In the long handle of a pressure cooker, a steel mount welded to the lid lies open from below, where the cook's fingers go when the lid is lifted off. It gets nearly as hot as the lid, about 117 °C. This part keeps fingers off it.

Datum: the mount's flat underside; lengths from the pot's axis.

- Mount: 25 mm wide, 2.5 thick, ending at 202. Its lower edges are rounded by 5, so only the middle 15 is flat.
- Two 4 mm holes on the centreline, at 149 and 183.
- Two screw collars at 172 and 194, 6.5 across, stand 1.5 below the underside.
- A lock rod moves in a slot that ends at 141; stay clear of it.
- Room: 28 wide between the grip's walls, and 5 below the underside, where the other half of the handle begins.
- Above the mount's sheet: 4 free over the hole at 149, where the lock's spring passes; at 183, 8 between two round bosses of the grip.
- Fitted from below without tools; washed with the lid. 100,000 a year.

Air insulates better than a thin layer of anything I could fit here, so I make a shallow tray that holds air against the mount. It is compression moulded in silicone, which stands the heat and feels soft to the fingers.

The tray is 62 × 26 mm and starts at 142, just past the rod's slot. Inside are 2.2 mm of air, which also clears the 1.5 mm screw collars, over a 2 mm floor. In all it hangs 4.2 mm down, within the 5 mm available.

The mount's edges are rounded, so the tray's rim has nothing flat to bear on. Two ribs, 13 mm apart on centres, rest on the flat middle instead.

Alone, they wouldn't keep the floor from being pushed up between them, where 11.5 mm of it would be free. With silicone of about 3 MPa, a finger that presses with 5 N on 1 cm² (0.05 MPa) would bend a 1.2 mm floor by 0.05 × 11.5⁴ / (32 × 3 × 1.2³) = 5.3 mm, even if the ribs kept its edges from turning. Under 1.7 mm of air, the collars would be only 0.2 mm away and the mount 1.7, so the air would be gone and just 1.2 mm of silicone would part the finger from hot steel. So seven ribs run across as well, 1.5 mm wide and at most 7.5 mm clear apart. They pass the collars on either side with 0.5 mm to spare. The air is 2.2 mm and the floor 2. Soft ribs let the floor turn over them, so I count each field of it, at most 7.5 × 11.5 mm, as only resting on its four edges. The same finger then bends it by 0.07 × 0.05 × 7.5⁴ / (3 × 2³) = 0.5 mm, of the 0.7 that is free under the collars.

Two 4 mm studs go through the mount's holes. Their barbs, 5.6 mm across, squeeze through and spread out above the 2.5 mm sheet. Silicone lets the same barbs strip out of the mould.

The part in FreeCAD (millimetres):

```python
"""Finger guard. A tray that keeps the fingers off the hot mount, with air between."""

import math

import FreeCAD as App
import Part
from FreeCAD import Vector

MOUNT_T = 2.5
MOUNT_W = 25
GUARD_X, GUARD_W, GUARD_T, GUARD_AIR, GUARD_STUDS = (142, 204), 26, 2, 2.2, [(149, 0), (183, 0)]
GUARD_RIBS = (149.5, 158.5, 167.5, 176.5, 183, 189.5, 198.5)  # ribs across, clear of the mount's collars at 172 and 194
STUD_D = 4
BARB_D = 5.6

Z = Vector(0, 0, 1)


def boss(d, z0, z1, angle, places):
    """Round bosses, d across at z0 and narrowing by the draft angle toward z1."""
    height = abs(z1 - z0)
    end = d / 2 - height * math.tan(math.radians(angle))
    return [
        Part.makeCone(d / 2, end, height, Vector(x, y, z0), Vector(0, 0, z1 - z0))
        for x, y in places
    ]


def strip(length, width, depth, angle):
    """A bar along X, width across at z = 0 and narrowing by the draft angle downward."""
    top = width / 2
    bottom = top - depth * math.tan(math.radians(angle))
    x = -length / 2
    profile = Part.makePolygon([
        Vector(x, -top, 0),
        Vector(x, top, 0),
        Vector(x, bottom, -depth),
        Vector(x, -bottom, -depth),
        Vector(x, -top, 0),
    ])
    return Part.Face(profile).extrude(Vector(length, 0, 0))


def block(length, width, radius, depth, angle):
    """A block with round corners, full size at z = 0 and narrowing by the draft angle downward."""
    cx, cy = length / 2 - radius, width / 2 - radius
    bottom = radius - depth * math.tan(math.radians(angle))
    parts = [strip(2 * cy, length, depth, angle).rotated(Vector(), Z, 90)]
    for sx, sy, turn in ((1, 1, 0), (-1, 1, 90), (-1, -1, 180), (1, -1, 270)):
        centre = Vector(sx * cx, sy * cy, -depth)
        corner = Part.makeCone(bottom, radius, depth, centre, Z, 90)
        parts.append(corner.rotated(centre, Z, turn))
    return strip(2 * cx, width, depth, angle).multiFuse(parts).removeSplitter()


(x0, x1), flat = GUARD_X, MOUNT_W - 4 * MOUNT_T
middle = Vector((x0 + x1) / 2, 0, 0)

tray = block(x1 - x0, GUARD_W, 3, GUARD_AIR + GUARD_T, 5)

# the ribs widen downward, as the pocket between them narrows
ribs = [
    strip(x1 - x0, 1.5, GUARD_AIR, -2).translated(Vector(0, y, 0))
    for y in (-(flat - 2) / 2, (flat - 2) / 2)  # two ribs bear on the mount's web
]
ribs += [
    strip(GUARD_W, 1.5, GUARD_AIR, -2).rotated(Vector(), Z, 90).translated(Vector(x - middle.x, 0, 0))
    for x in GUARD_RIBS  # these keep a finger from pushing the floor up
]
pocket = block(x1 - x0 - 3, GUARD_W - 3, 1.5, GUARD_AIR, 2).cut(ribs)

guard = (
    tray.cut(pocket)
    .translated(middle)
    .multiFuse(
        boss(STUD_D, MOUNT_T, -GUARD_AIR, 0.5, GUARD_STUDS)
        + boss(BARB_D, MOUNT_T, MOUNT_T + 2.5, 25, GUARD_STUDS)
    )
    .removeSplitter()
)

result = guard
Part.show(result)
```
